A swinging column turns in two ball bearings, one at each face of a 36 mm thick aluminium crosshead. Each bearing needs a retainer that keeps its outer ring against an inner circlip. The upper circlip carries the lid's weight; a retainer only stops its bearing from creeping out.

- Bearing 6007: 62 mm outside, flush with the crosshead's face. Its inner ring and a 43.5 mm hub turn.
- Above the upper face, a gear 100 mm across runs 4 mm away.
- Under that gear a screw head sweeps from 270° to 360°, between radii of 35 and 43 mm, only 1.2 mm above the face.
- At the lower face, two switch nuts of 13 mm across flats sit at radius 39 mm, at 270° and 0°.
- Below the same face, a lock washer 57 mm across turns with the column, 3 mm away.
- One design should suit both faces. The need is 50 a year, indoors, without paint or loose coating.

With no working load, the cover is a matter of room. It is cut by laser from 1.5 mm stainless 304 and tumbled, so it needs no coating.

The 52 mm bore overlaps the bearing's outer ring and leaves over 4 mm round the turning hub. The body is 62 mm across, which keeps it inside the path of the sweeping screw head. Only three ears reach further out, to M3 screws at radius 37 mm.

The ears can't be spaced evenly, because they must clear the quarter from 270° to 360° and the switch nuts at both its ends. They stand at 35°, 135° and 235°, each 35° or more from a switch. An M3 button head adds 1.65 mm to the sheet, 3.15 mm in all, and passes under the gear with 0.85 mm to spare. Radii of 2 mm join ears and body. The flat blank fits either face; at the lower one it leaves 1.5 mm to the turning lock washer.

CAD program (CadQuery, mm):

```python
"""Bearing cover. Holds an outer ring against its circlip"""

from math import cos, radians, sin
import cadquery as cq

CLEAR = {3: 3.4, 4: 4.5, 5: 5.5, 6: 6.6, 8: 9, 10: 11}
SHEET = 1.5
SWING = 90
BEARING_D = 62
SENSOR_HOME = 270
COVER_BORE, COVER_EAR_W, COVER_EAR_R, COVER_EARS = 52, 8, 37, [SENSOR_HOME + SWING / 2 + angle for angle in (80, 180, 280)]  # the ears stand clear of both switches


def polar(r, angle):
    return (r * cos(radians(angle)), r * sin(radians(angle)))


def cover_ear_points():
    return [polar(COVER_EAR_R, angle) for angle in COVER_EARS]


cover = cq.Workplane("XY").circle(BEARING_D / 2).extrude(SHEET)
for angle in COVER_EARS:
    ear = (
        cq.Workplane("XY")
        .pushPoints([polar(COVER_EAR_R / 2, angle)])
        .slot2D(COVER_EAR_R + COVER_EAR_W, COVER_EAR_W, angle)
        .extrude(SHEET)
    )
    cover = cover.union(ear)

# the corners where the ears meet the disc
cover = cover.edges("|Z").filter(lambda e: e.Center().Length < COVER_EAR_R).fillet(2)

cover = (
    cover.faces(">Z")
    .workplane(origin=(0, 0, 0))
    .hole(COVER_BORE)
    .faces(">Z")
    .workplane(origin=(0, 0, 0))
    .pushPoints(cover_ear_points())
    .hole(CLEAR[3])
)

result = cover
```
